The skids of a spray drone are 20 mm aluminium tubes with open ends, and their axes must lie 17 mm above the ground. This part goes on each end, closes it against mud, and is all that touches the ground; the next fitting on the skid begins 118 mm from the end. It takes 343 N in a hard landing and must stay on when the drone is dragged through wet stubble, yet be replaceable by hand. It sees sun, water and fertiliser all season. Yearly need: 1,200.

EPDM rubber withstands sun, water and fertiliser, and it can hold itself on. The bore is 19 mm, so the foot is stretched by 1 mm onto the tube and needs no clip or glue. The bore's mouth is opened slightly to start it on the tube.

The 34 mm outside diameter puts the skid's axis at the required 17 mm and leaves about 7 mm of rubber under the tube to soften a landing. A 5 mm end wall closes the tube and keeps its sawn edge off the ground.

Overall length is 38 mm, with 33 mm of it on the tube for grip. From its widest band the foot tapers to 25 mm at the mouth, so stubble slides over it.

It is compression moulded on a core pin. The mould parts at the widest diameter, and both halves come away freely.

The model, in OpenSCAD:

```openscad
// Foot. Stretched onto the skid's end, which stands at z = 0.

$fn = 96;

skid_d = 20;
foot_d = 34;
foot_l = 38;
foot_waist = 8;
foot_neck = 25;
foot_floor = 5;
foot_grip = 1;
foot_round = 3;

bore = (skid_d - foot_grip) / 2;

// Points of a rounded corner about centre, from one angle down to another.
function arc(centre, radius, from, to) =
    let (steps = ceil($fn * (from - to) / 360))
    [for (i = [0 : steps])
        let (a = from + (to - from) * i / steps)
        centre + radius * [cos(a), sin(a)]];

module foot() {
    rotate_extrude()
        polygon(concat(
            [[0, 0], [0, foot_floor]],
            arc([foot_d / 2 - foot_round, foot_floor - foot_round], foot_round, 90, 0),
            [
                [foot_d / 2, -foot_waist],
                [foot_neck / 2, foot_floor - foot_l],
                [bore + 0.8, foot_floor - foot_l],
                [bore, foot_floor - foot_l + 2],
                [bore, 0]
            ]
        ));
}

foot();
```
